Round the front of a low mobile robot runs a self-adhesive safety edge, and this wall backs it. The wall stands on the base plate and follows its rim: straight sides 312 mm from the centre line, corners of 122 mm radius centred 190 mm out and 310 mm ahead of the axle, and a nose bowed at about 737 mm. It starts at the wheel housings, 120.5 mm ahead of the axle. The safety edge covers the base plate's 6 mm rim and reaches 36.5 mm above the plate. Plastic covers begin just above that, 2 mm outside the wall, and need support if pushed in. Two pivot screws with 30 mm heads must come out sideways, 204 mm ahead of the axle and 25 mm up. The edge's lead needs an 8 mm grommet hole on the right, 262 mm ahead and 19 mm up. Floors are wet-mopped. Yearly need: 300.

One strip of 1.5 mm DC01 does the whole front. It is laser-cut flat with its holes, about 1,150 mm long, then rolled to two corners and a bow and welded to the base. A single strip gives the adhesive a surface without upright seams, and the curves stiffen the thin sheet. Its joint with the base plate does run under the safety edge, so it is welded on the inside only and the outside stays flush.

I make it 73 mm high. The safety edge covers the lower half, and the upper 36 mm stands behind the covers' lower edges, so a knock pushes them against steel. That overlap also keeps out splashes, with foil over the pivot screws' holes.

The pivot screws leave through 32 mm holes, 1 mm clear of their heads all round. The safety edge hides all but their top 4.5 mm, which lies behind the covers, so reaching a pivot means peeling the edge off. The cover there must come off too, as its lower edge hangs 3 mm below the top of the screw's head.

Left open, that 4.5 mm of each hole would let splashes in right behind the cover's lower edge. So once the pivot screws are in, a 40 mm disc of adhesive foil closes each hole from outside, with 4 mm to stick on all round, and the safety edge goes on over it. The disc comes off with the edge when a pivot is reached, and a new one goes on before the edge is replaced.

The part in FreeCAD (millimetres):

```python
"""Skirt.

Drawn with the front toward +y, the right at +x and z = 0 on the base plate's top.
PIVOT_Y has the front toward -y, so the pivots sit at -PIVOT_Y; heights such as PIVOT_Z count from the floor.
"""

import math

import FreeCAD as App
import Part
from FreeCAD import Vector

LENGTH, WIDTH, CORNER, BOW = 950, 650, 135, 750  # over the bumpers; radii of corners and bowed ends
FLOOR_GAP, BASE_T, BASE_IN = 23, 6, 13
SKIRT_T = 1.5
SKIRT_TOP = 102
HOUSING_R = 119
HOUSING_T = 1.5
PIVOT_Y = -204
PIVOT_Z = 54
PIVOT_HEAD = (30, 14)
LEAD_HOLE = 8
OUT_X = Vector(1, 0, 0)


def cos(a):
    return math.cos(math.radians(a))


CORNER_X = WIDTH / 2 - CORNER
BOW_Y = LENGTH / 2 - BOW
CORNER_Y = BOW_Y + math.sqrt((BOW - CORNER) ** 2 - CORNER_X ** 2)
BOW_ANGLE = math.degrees(math.asin(CORNER_X / (BOW - CORNER)))
BASE_TOP = FLOOR_GAP + BASE_T

BUMPER_LEAD = Vector(WIDTH / 2 - BASE_IN, 262, 48)


def folded(points, t, radii):
    """The section of bent sheet along a middle line that turns left, with an inside radius for each bend."""
    line = [Vector(x, y, 0) for x, y in points]
    ways = [(b - a).normalize() for a, b in zip(line, line[1:])]
    lefts = [Vector(-w.y, w.x, 0) for w in ways]
    edges = []
    for off in (t / 2, -t / 2):
        last = line[0] + lefts[0] * off
        for k, r in enumerate(radii):
            a, b, corner = ways[k], ways[k + 1], line[k + 1]
            middle = r + t / 2
            run = middle * math.tan(a.getAngle(b) / 2)
            start = corner - a * run + lefts[k] * off
            end = corner + b * run + lefts[k + 1] * off
            centre = corner - a * run + lefts[k] * middle
            crown = centre + (corner - centre).normalize() * (middle - off)
            edges.append(Part.LineSegment(last, start).toShape())
            edges.append(Part.Arc(start, crown, end).toShape())
            last = end
        edges.append(Part.LineSegment(last, line[-1] + lefts[-1] * off).toShape())
    for p, left in ((line[0], lefts[0]), (line[-1], lefts[-1])):
        edges.append(Part.LineSegment(p + left * (t / 2), p - left * (t / 2)).toShape())
    return Part.Face(Part.Wire(Part.sortEdges(edges)[0]))


def skirt():
    """Rolled strip round one end: it carries the bumper and backs the covers' lower edges."""
    r = CORNER - BASE_IN - SKIRT_T / 2
    x, bow = CORNER_X + r, BOW - BASE_IN - SKIRT_T / 2
    knee, nose = CORNER_Y + r * math.tan(math.radians(90 - BOW_ANGLE) / 2), BOW_Y + bow / cos(BOW_ANGLE)
    line = [(x, HOUSING_R + HOUSING_T), (x, knee), (0, nose), (-x, knee), (-x, HOUSING_R + HOUSING_T)]
    section = folded(line, SKIRT_T, [r - SKIRT_T / 2, bow - SKIRT_T / 2 - 5, r - SKIRT_T / 2])
    strip = section.extrude(Vector(0, 0, SKIRT_TOP - BASE_TOP))
    lead = BUMPER_LEAD - Vector(2 * SKIRT_T, 0, BASE_TOP)
    return strip.cut(Part.makeCylinder(LEAD_HOLE / 2, 3 * SKIRT_T, lead, OUT_X))


pivots = Part.makeCylinder((PIVOT_HEAD[0] + 2) / 2, WIDTH, Vector(-WIDTH / 2, -PIVOT_Y, PIVOT_Z - BASE_TOP), OUT_X)
result = skirt().cut(pivots)  # for the pivot screws; a 40 mm foil disc closes each before the bumper goes on

Part.show(result)
```
